Four pivots in a vacuum valve's knee linkage are to share one pin.
- Every stack is 8.2 mm thick including play, with 5 mm bores.
- In three places, two 2.5 mm plates straddle a 3 mm middle part.
- In the fourth, a 3 mm link lies against 5 mm of carriage. The carriage has a counterbore for the pin's head, 7 mm across and 3.9 mm deep. At the far side of this stack the gate comes within 2.4 mm.
- Load: up to 1,660 N between plates, from a 2,376 mm² piston at 7 bar; about 315 N at the carriage.
- Motion: swings of up to about 150°, ten cycles a day for five years.
- No oil or grease: the pins work at 10⁻¹¹ mbar and are baked at 200 °C.
- They must come out for service.
- 1,600 a year.

The pin runs dry under load, so it needs a hard, smooth surface. I turn it from 440C stainless, harden it to 56 HRC and grind it to 4.95 mm, which leaves 0.05 mm in the 5 mm bores.

With plates on both sides, half the load bends the pin over 2.1 mm: 830 x 2.1 / 11.9 mm³ = 146 MPa in bending, little for hardened steel.

A head of 6.5 x 1.5 mm sinks into the carriage's counterbore. The other end takes a bought E-clip, which comes off for service. Its groove starts 8.4 mm from the head, so the stack keeps 0.2 mm of end play and cannot bind. The groove's 3.2 mm core lies outside the stack and carries no side load.

The pin ends 2 mm beyond the stack. That gives the clip a shoulder of 1.1 mm, and still clears the gate by 0.4 mm. A 0.4 mm chamfer leads the pin in.

CAD program (FreeCAD, mm):

```python
"""Link pin."""

import FreeCAD as App
import Part
from FreeCAD import Vector

RUN = 0.05
END_PLAY = 0.2
CRANK_T = 2.5
LINK_T = 3
PIN_D = 5
CHEEK = (LINK_T + END_PLAY) / 2
PIN_GRIP, PIN_HEAD_D, PIN_HEAD_T, PIN_TIP = 2 * (CHEEK + CRANK_T), 6.5, 1.5, 2
CLIP, CLIP_PLAY = (3.2, 7, 0.6), 0.1


def half_section(*points):
    """The sketch of a turned piece, from diameters and heights."""
    corners = [Vector(d / 2, 0, z) for d, z in points]
    return Part.Face(Part.makePolygon(corners + corners[:1]))


def groove_section(start, width, floor, mouth):
    return half_section((floor, start), (mouth, start), (mouth, start + width), (floor, start + width))


pin = Part.makeCylinder((PIN_D - RUN) / 2, PIN_GRIP + PIN_TIP)
head = Part.makeCylinder(PIN_HEAD_D / 2, PIN_HEAD_T, Vector(0, 0, -PIN_HEAD_T))
pin = pin.fuse(head).removeSplitter()
pin = pin.makeChamfer(0.4, [max(pin.Edges, key=lambda e: e.CenterOfMass.z)])
groove = groove_section(PIN_GRIP + END_PLAY, CLIP[2] + CLIP_PLAY, CLIP[0], PIN_D)
pin = pin.cut(groove.revolve(Vector(0, 0, 0), Vector(0, 0, 1), 360))

result = pin
Part.show(result)
```
